At the middle of a toy quadcopter, this piece joins four arms and carries the battery tray, circuit board and a 12 g camera. Heights are from the arms' mid-height. Each arm is a 4 mm square carbon tube with 0.5 mm walls, which splits if drilled; it lies on a diagonal, ends at 14 mm radius, and lets out two 1 mm leads that turn up to the board. The board's underside is at +6.4 mm, on soft grommets round 2.8 mm studs at (±18.8, ±11.3) mm, clamped at +10.8 mm. Under the board, at (24, −9) mm, the lamps' plug hangs down to +1.4 mm. The tray is screwed up against −3.2 mm at the same four points, and a 30 mm wide pack slides in below that level from +y. The camera has four pegs for 3.8 mm holes at 28.6 mm radius on the diagonals. Two 3 mm lamps sit at (0, ±33) mm, and two 1.6 mm supply leads leave toward +y. A bad landing puts 24 N up on each arm at 180 mm radius. Yearly need: 60,000.

The arms decide this piece. At a socket's mouth, 37.8 mm out, 24 N gives 24 × 142 = 3,410 N mm, so I mould it in glass-filled nylon and make each seat 23.8 mm deep, which keeps the holding couple near 3,410 / 23.8 = 143 N. Eight crush ribs in each seat bear beside the tube's corners, since a wall pressed in its middle splits. No screw may enter the tube, so one beside it draws a 1 mm slit shut. The slit ends round and the sockets meet at the hub in 3 mm radii, to spare the notches; I still estimate up to 180 MPa there, to be tested. That is about all this nylon bears when dry, and some 60% over the 110 MPa or so that it keeps once moist, so a bad landing may crack the frame as drawn: moist frames must stand the 24 N on each arm before any are sold, or the cross must be made stronger.

Round the cross lies a 75 mm disc, 6.4 mm deep, with a 1.2 mm deck that is open under the board, where the lamps' plug hangs through. Open channels lead the wires from the arms to the middle. Four bosses take the tray's screws from below and rise as the board's studs. Two rails roof the pack's way in, hollow posts take the camera, and a slotted comb grips the supply leads.

The model, in build123d:

```python
"""Centre frame. Heights are from the floor, with the arms' mid-height (the brief's zero) at z = 66; the nose points to -y."""

import math
from build123d import *

ARM_ANGLES = (-45, -135, 135, 45)               # front left, front right, rear right, rear left
LUG_SIDES = (1, -1, 1, -1)                      # each arm's frame screw lies toward the craft's side
ARM_Z = 66
WALL, DRAFT, ROOT = 1.2, 1, 0.4                 # of the mouldings: wall, draft and inside radius
ARM = 4
ARM_WALL = 0.5
ARM_FROM = 14
ARM_PLAY = 0.12
RIB_GRIP = 0.05
ARM_RIB_D, ARM_RIB_V, SIDE_RIB_GRIP = 0.5, 1.4, 0.03        # crush ribs in the arms' seats, two to a face
ARM_BOTTOM = ARM_Z - ARM / 2
SCREW_PILOT = 1.1
SCREW_CLEAR = 1.6
FRAME_R, FRAME_WINDOW_R, FRAME_WINDOW_X, FRAME_WINDOW_Y, FRAME_HUB_D = 37.5, 33, -28, 23, 10
CROTCH_R = 3                                    # where the sockets meet at the hub
SOCKET = ARM + 2 * WALL
FRAME_BOTTOM, FRAME_TOP = ARM_Z - SOCKET / 2, ARM_Z + SOCKET / 2
WIRE_WAY = ARM - 2 * ARM_WALL
POST_R, POST_D, POST_BORE, POST_H = 28.6, 6, 3.8, 7            # hollow posts for the camera's pegs
FRAME_MOUTH, FRAME_BOSS_TOP, SIDE_BOSS_X, SIDE_BOSS_D = FRAME_R + 0.3, 71.4, -32.5, 4
FRAME_SCREW_R, FRAME_SCREW_V, LUG_FROM, LUG_V = 33.5, 3.8, 31, 5.6      # a screw beside each arm pinches its socket
SLIT_FROM, SLIT_Z, SLIT_W = 30, 64.2, 1         # the slit that it draws shut
JAW_Z = FRAME_BOTTOM - 1                        # the socket's floor is thicker under that screw
RAIL_X, RAIL_FROM = 7.2, 10                     # two rails roof the pack's way in
COMB_Y, COMB, COMB_LEAD_Z, COMB_TOP, COMB_SLOT = 27.5, (9, 1.8), 80, 82, 1.5        # a comb on the deck grips the supply leads
FIX_X, FIX_Y, FIX_D, STUD_D = 18.8, 11.3, 3.8, 2.8      # four bosses carry the tray below and, on a stud each, the board above
BOARD_T = 1.2
BOARD_Z = 72.4
BOARD_TOP = BOARD_Z + BOARD_T
STUD_TOP = BOARD_TOP + BOARD_Z - FRAME_TOP
SUPPLY_PAD = (2.4, 18.8)
LAMP_Y, LAMP_D = 33, 3                          # a lamp shines down through each end of the deck
SUPPLY_LEAD = 1.6


def tan(degrees):
    return math.tan(math.radians(degrees))


def face_of(points, plane=Plane.XY):
    """A polygon on a plane."""
    return Face(Wire.make_polygon([plane.from_local_coords(tuple(p)) for p in points]))


def pin(d, z0, z1, at=(0, 0), draft=0):
    """An upright pin, d across at z0, that narrows toward z1."""
    base, h = Plane((*at, z0), z_dir=(0, 0, math.copysign(1, z1 - z0))), abs(z1 - z0)
    return Solid.make_cone(d / 2, d / 2 - h * tan(draft), h, base) if draft else Solid.make_cylinder(d / 2, h, base)


def square_way(*rows):
    """A square opening along the arm, through rows of x and half width."""
    return Solid.make_loft([face_of([(-h, ARM_Z - h), (h, ARM_Z - h), (h, ARM_Z + h), (-h, ARM_Z + h)], Plane.YZ.offset(x)).outer_wire() for x, h in rows], ruled=True)


def arm_seat(end, mouth):
    """The room for an arm that is pressed home on the floor at x = end: drafted, with a lead-in at its mouth.
    Its eight crush ribs bear beside the tube's corners, since a wall that is pressed in its middle splits along the fibres."""
    way, half = math.copysign(1, mouth - end), (ARM + ARM_PLAY) / 2
    rib, side_rib = ((ARM + ARM_RIB_D) / 2 - grip for grip in (RIB_GRIP, SIDE_RIB_GRIP))
    wide = half + abs(mouth - end) * tan(0.55)
    ribs = [Solid.make_cylinder(ARM_RIB_D / 2, abs(mouth - end), Plane((end, y, ARM_Z + z), z_dir=(way, 0, 0)))
            for s in (1, -1) for v in (ARM_RIB_V, -ARM_RIB_V) for y, z in ((s * side_rib, v), (v, s * rib))]
    return square_way((end, half), (mouth, wide)).cut(*ribs).fuse(square_way((mouth - way * 1.2, ARM / 2 - 0.1), (mouth, wide + 0.15)))


def pinch_slit(side):
    """Runs out through the socket's side and down through the rim, so that the socket's floor can be drawn up on the arm. Its inner end is round."""
    def section(x):
        g, near = (x - SLIT_FROM) * tan(0.55), LUG_V - 0.3
        corners = [(0, SLIT_Z - g), (near - g, SLIT_Z - g), (near - g, JAW_Z - 0.5 - g), (near + SLIT_W + g, JAW_Z - 0.5 - g),
                   (near + SLIT_W + g, SLIT_Z + SLIT_W + g), (0, SLIT_Z + SLIT_W + g)]
        return face_of([(side * v, z) for v, z in corners], Plane.YZ.offset(x)).outer_wire()

    end = Solid.make_cylinder(SLIT_W / 2, LUG_V, Plane((SLIT_FROM, 0, SLIT_Z + SLIT_W / 2), z_dir=(0, side, 0)))
    return Solid.make_loft([section(SLIT_FROM), section(FRAME_MOUTH)], ruled=True).fuse(end)


def at_arms(*shapes):
    return [shape.rotate(Axis.Z, angle) for angle in ARM_ANGLES for shape in shapes]


def wire_channels():
    """The open channels that lead from the arms' ends to the frame's middle."""
    with BuildPart() as channels:
        with BuildSketch(Plane.XY.offset(ARM_BOTTOM + ARM_WALL)):
            start = FRAME_HUB_D / 2 + 0.5
            with PolarLocations((start + ARM_FROM) / 2, 4, ARM_ANGLES[0]):
                Rectangle(ARM_FROM - start, WIRE_WAY)
        extrude(amount=SOCKET, taper=-DRAFT)
    return channels.part


half, lean = SOCKET / 2, SOCKET * tan(DRAFT)
socket = face_of([(half, FRAME_TOP), (-half, FRAME_TOP), (lean - half, FRAME_BOTTOM), (half - lean, FRAME_BOTTOM)], Plane.YZ.offset(FRAME_HUB_D / 4))
fixes = [(x, y) for x in (-FIX_X, FIX_X) for y in (-FIX_Y, FIX_Y)]
with BuildPart() as frame:
    # Rim and deck, with the window under the board
    with BuildSketch(Plane.XY.offset(FRAME_TOP)):
        Circle(FRAME_R)
    extrude(amount=-SOCKET, taper=DRAFT)
    chamfer(frame.edges().sort_by(Axis.Z)[0], 0.5)
    add(pin(2 * (FRAME_R - WALL), FRAME_BOTTOM, FRAME_TOP - WALL, draft=DRAFT), mode=Mode.SUBTRACT)
    fillet(frame.edges().filter_by(GeomType.CIRCLE).group_by(Axis.Z)[1], ROOT)
    with BuildSketch(Plane.XY.offset(FRAME_TOP - WALL)):
        Circle(FRAME_WINDOW_R)
        with Locations((FRAME_WINDOW_X + FRAME_R, 0)):
            Rectangle(2 * FRAME_R, 2 * FRAME_WINDOW_Y, mode=Mode.INTERSECT)
    extrude(amount=WALL, taper=2 * DRAFT, mode=Mode.SUBTRACT)
    with BuildSketch(Plane.XY.offset(FRAME_TOP)):
        with Locations((FRAME_WINDOW_X - WALL / 2 + 0.1, 0)):
            Rectangle(WALL, 2 * FRAME_WINDOW_Y)
    extrude(amount=-3.6, taper=DRAFT)
    add(pin(SIDE_BOSS_D, FRAME_TOP - WALL, FRAME_TOP - WALL - 2.8, (SIDE_BOSS_X, 0), DRAFT))
    add(pin(1.6, FRAME_BOTTOM, FRAME_TOP, (SIDE_BOSS_X, 0), DRAFT), mode=Mode.SUBTRACT)
    add([pin(LAMP_D + 0.05, ARM_Z, FRAME_TOP, (0, y)) for y in (-LAMP_Y, LAMP_Y)], mode=Mode.SUBTRACT)
    with BuildSketch(Plane.XY.offset(FRAME_TOP)):
        with Locations((0, COMB_Y)):
            Rectangle(*COMB)
    extrude(amount=COMB_TOP - FRAME_TOP, taper=0.6)
    with BuildSketch(Plane.XY.offset(COMB_LEAD_Z - SUPPLY_LEAD / 2)):
        with Locations((SUPPLY_PAD[0], COMB_Y), (-SUPPLY_PAD[0], COMB_Y)):
            Rectangle(COMB_SLOT, 2 * COMB[1])
    extrude(amount=3, mode=Mode.SUBTRACT)
    # The cross of arm sockets and wire channels, with a lug beside each mouth
    add(at_arms(Solid.extrude(socket, (FRAME_MOUTH - FRAME_HUB_D / 4, 0, 0)), pin(POST_D, FRAME_BOTTOM, FRAME_BOTTOM - POST_H, (POST_R, 0), DRAFT)))
    with BuildSketch(Plane.XY.offset(FRAME_TOP)) as hub:
        for angle in ARM_ANGLES[:2]:
            Rectangle(2 * FRAME_HUB_D, SOCKET, rotation=angle)
        fillet(hub.vertices().sort_by_distance((0, 0, 0))[:4], CROTCH_R)
    extrude(amount=-SOCKET, taper=DRAFT)
    add(pin(FRAME_HUB_D, FRAME_TOP, FRAME_BOSS_TOP, draft=DRAFT))
    with BuildSketch(Plane.XY.offset(FRAME_TOP)):
        for angle, side in zip(ARM_ANGLES, LUG_SIDES):
            with Locations(Rot(0, 0, angle) * Pos(LUG_FROM, side * (LUG_V - half) / 2)):
                Rectangle(FRAME_R - 0.7 - LUG_FROM, LUG_V + half, align=(Align.MIN, Align.CENTER))
    extrude(amount=JAW_Z - FRAME_TOP, taper=DRAFT)
    # The rails reach from the cross to the rim, flush with both
    with BuildSketch(Plane.XY.offset(FRAME_TOP)):
        with GridLocations(2 * RAIL_X, 0, 2, 1), Locations((0, RAIL_FROM)):
            Rectangle(WALL, FRAME_R - WALL - RAIL_FROM, align=(Align.CENTER, Align.MIN))
    extrude(amount=-SOCKET, taper=DRAFT)
    # Bosses for tray and board, each tied to the arm socket beside it
    for x, y in fixes:
        add([pin(FIX_D, FRAME_TOP, FRAME_BOTTOM, (x, y), DRAFT), pin(STUD_D + 0.1, FRAME_TOP, STUD_TOP, (x, y), 0.55)])
        with BuildSketch(Plane.XY.offset(FRAME_TOP)):
            with Locations((x - math.copysign(1.4, x), y + math.copysign(1.4, y))):
                Rectangle(4, FIX_D - 0.4, rotation=-45 * math.copysign(1, x * y))
        extrude(amount=-SOCKET, taper=DRAFT)
        add([pin(SCREW_PILOT + 0.05, z0, z1, (x, y), 0.55) for z0, z1 in ((FRAME_BOTTOM, FRAME_TOP - WALL), (STUD_TOP, FRAME_TOP + WALL))], mode=Mode.SUBTRACT)
    add([*wire_channels().solids(), pin(FRAME_HUB_D - 3, FRAME_BOTTOM, FRAME_BOSS_TOP - 1.5, draft=DRAFT)], mode=Mode.SUBTRACT)
    add(at_arms(arm_seat(ARM_FROM, FRAME_MOUTH), pin(POST_BORE, FRAME_BOTTOM - POST_H, FRAME_BOTTOM, (POST_R, 0), DRAFT)), mode=Mode.SUBTRACT)
    for angle, side in zip(ARM_ANGLES, LUG_SIDES):
        at = FRAME_SCREW_R, side * FRAME_SCREW_V
        add([pinch_slit(side), pin(SCREW_CLEAR, JAW_Z, SLIT_Z, at), pin(SCREW_PILOT + 0.05, FRAME_TOP, SLIT_Z + SLIT_W, at, 0.55)], rotation=(0, 0, angle), mode=Mode.SUBTRACT)

result = frame.part
```
